In a walking exoskeleton, two side arms of 9.53 mm plate carry the hip drives, and this part joins them ahead of the wearer as the front wall and corners of an electronics box. Measured forward from the hip axis along the box's slope, the arms end at 174 mm, with outer faces 420 mm apart and 52 mm of depth; a floor plate fits inside the lower edge, a lid lands on the upper edge over a foam seal 3 mm wide, two hanger plates 26 mm either side of the middle meet the lower edge and carry the box, and circuit boards reach 217 mm forward within 84 mm of the middle and 205 mm out to 186 mm. Each hip puts in up to 42 N·m, often in opposite directions, outdoors; 50 are built a year.

One strip of 4.76 mm 5052-H32, laser-cut, bent twice and trimmed at its ends, makes the wall and both corners without a joint between the arms. The alloy bends cold and welds well.

The outer face stands 224 mm ahead of the hip axis, which leaves 2.2 mm between its inner face and the foremost board. The corners have an outside radius of 45 mm. Inside that is 40 mm, over eight thicknesses, so the bend does not crack, and the outer boards' corners still clear it.

Each end runs 5 mm straight past its bend, so the butt weld to the arm lies on flat metal, flush outside. That is too short to rest on a press brake's die, so the blank is cut 30 mm longer at each end and trimmed after bending. The strip is 52 mm deep, like the arms. Its upper edge is wider than the 3 mm seal. Opposed hip torques twist the strip, so it relies on the floor welded in behind it.

The part in FreeCAD (millimetres):

```python
"""Yoke. The bow: the box's front wall and its two corners.

The origin is on the hip axis, midway between the arms. x runs rearward along the box's slope, so forward is negative; z points up, square to the slope.
"""

import FreeCAD as App
import Part
from FreeCAD import Vector

YOKE_FRONT = -224
YOKE_UNDER = -96
YOKE_HALF = 210
YOKE_R = 45
YOKE_T = 4.76
BOW_LEG = 5
ARM_START = YOKE_FRONT + YOKE_R + BOW_LEG
FLOOR_T = 3.04
BOX_DEPTH = 50
GASKET = (3, 1.5, 1)
FLOOR_TOP = YOKE_UNDER + FLOOR_T
LID_Z = FLOOR_TOP + BOX_DEPTH
YOKE_TOP = LID_Z - GASKET[2]


def bow_block(inset):
    """A block with its two front corners rounded, inset from the bow's outer face."""
    front = YOKE_FRONT + inset
    half = YOKE_HALF - inset
    block = Part.makeBox(ARM_START - front, 2 * half, YOKE_TOP - YOKE_UNDER, Vector(front, -half, YOKE_UNDER))
    corners = [e for e in block.Edges if e.BoundBox.ZLength > 1 and abs(e.CenterOfMass.x - front) < 0.01 and abs(abs(e.CenterOfMass.y) - half) < 0.01]
    return block.makeFillet(YOKE_R - inset, corners)


yoke = bow_block(0).cut(bow_block(YOKE_T))

result = yoke
Part.show(result)
```
